Two of these go in each lamp holder, one for live and one for neutral: 100,000 a year. The part takes current from a riveted joint on the switch's floor up to a wire screw that a fitter can reach after the switch is closed.

Measure heights from the underside of its foot and radii from the holder's axis. A 2.5 mm rivet holds the foot at radius 8, in a pocket 7.2 wide that ends at radius 14.05. From about 15 up, the part passes through a slot in the cover, 7.2 wide, from radius 12.2 to 14.3; the cover is lowered over it blind. The wire goes under an M3.5 × 0.6 binding screw with a 7 mm head, 24 up, driven from outside at up to 0.8 N m. A card disc lies 29.7 up.

Current is only 0.26 A, but the parts around it run hot.

The screw decides the thickness. At 0.8 N m it pulls with 0.8 / (0.2 × 0.0035) = 1,140 N. Brass 1.52 mm thick gives 2.5 pitches, and the thread shears over about π × 3.5 × 1.52 × 0.75 = 12.5 mm², at 91 MPa. That is safe in C260 and needs no separate nut.

At this quantity a progressive die cuts and bends the strip, and the hole is tapped afterwards. The shape is a plain L. The foot is rounded about its rivet hole, and fits the pocket with 0.2 mm of play, so a single rivet cannot let it turn. The upright is 7 wide, as wide as the screw's head, with its outer face at radius 13.85.

It ends 27.5 up, 3.5 past the screw's centre and clear of the card. Its top corners have a 3 mm radius, to lead it into the slot as the cover comes down.

CAD program (FreeCAD, mm):

```python
"""Terminal."""

import math

import FreeCAD as App
import Part
from FreeCAD import Vector

BODY_D = 36
RIVET_R = 8
RIVET_HOLE = 2.65
FOOT_W = 7
TERMINAL_T, TERMINAL_BEND, TERMINAL_R, TERMINAL_SCREW_Z = 1.52, 1.25, 13.85, 24  # rises through the cover
TERMINAL_SCREW_D = 3.5


def bracket(reach, height, width, t, r):
    """A round foot about its rivet, with an upright whose outer face lies at reach."""
    y = -width / 2
    bend_x, bend_z = reach - r - t, r + t
    c = math.sqrt(0.5)

    p1 = Vector(RIVET_R, y, 0)
    p2 = Vector(bend_x, y, 0)
    p3 = Vector(reach, y, bend_z)
    p4 = Vector(reach, y, height)
    p5 = Vector(reach - t, y, height)
    p6 = Vector(reach - t, y, bend_z)
    p7 = Vector(bend_x, y, t)
    p8 = Vector(RIVET_R, y, t)
    outer_mid = Vector(bend_x + (r + t) * c, y, bend_z - (r + t) * c)
    inner_mid = Vector(bend_x + r * c, y, bend_z - r * c)
    profile = Part.Wire([
        Part.LineSegment(p1, p2).toShape(),
        Part.Arc(p2, outer_mid, p3).toShape(),
        Part.LineSegment(p3, p4).toShape(),
        Part.LineSegment(p4, p5).toShape(),
        Part.LineSegment(p5, p6).toShape(),
        Part.Arc(p6, inner_mid, p7).toShape(),
        Part.LineSegment(p7, p8).toShape(),
        Part.LineSegment(p8, p1).toShape(),
    ])
    strip = Part.Face(profile).extrude(Vector(0, width, 0))

    a = Vector(RIVET_R, -FOOT_W / 2, 0)
    b = Vector(RIVET_R, FOOT_W / 2, 0)
    outline = Part.Wire([
        Part.Arc(a, Vector(RIVET_R - FOOT_W / 2, 0, 0), b).toShape(),
        Part.LineSegment(b, a).toShape(),
    ])
    foot = Part.Face(outline).extrude(Vector(0, 0, t))

    rivet = Part.makeCylinder(RIVET_HOLE / 2, t, Vector(RIVET_R, 0, 0))
    return strip.fuse(foot).removeSplitter().cut(rivet)


screw = Part.makeCylinder(TERMINAL_SCREW_D / 2, BODY_D, Vector(0, 0, TERMINAL_SCREW_Z), Vector(1, 0, 0))

height = TERMINAL_SCREW_Z + FOOT_W / 2
terminal = bracket(TERMINAL_R, height, FOOT_W, TERMINAL_T, TERMINAL_BEND)
corners = [
    e for e in terminal.Edges
    if abs(e.CenterOfMass.z - height) < 1e-4 and abs(abs(e.CenterOfMass.y) - FOOT_W / 2) < 1e-4
]
terminal = terminal.makeFillet(3, corners)  # leads into the cover's slot

result = terminal.cut(screw)
Part.show(result)
```
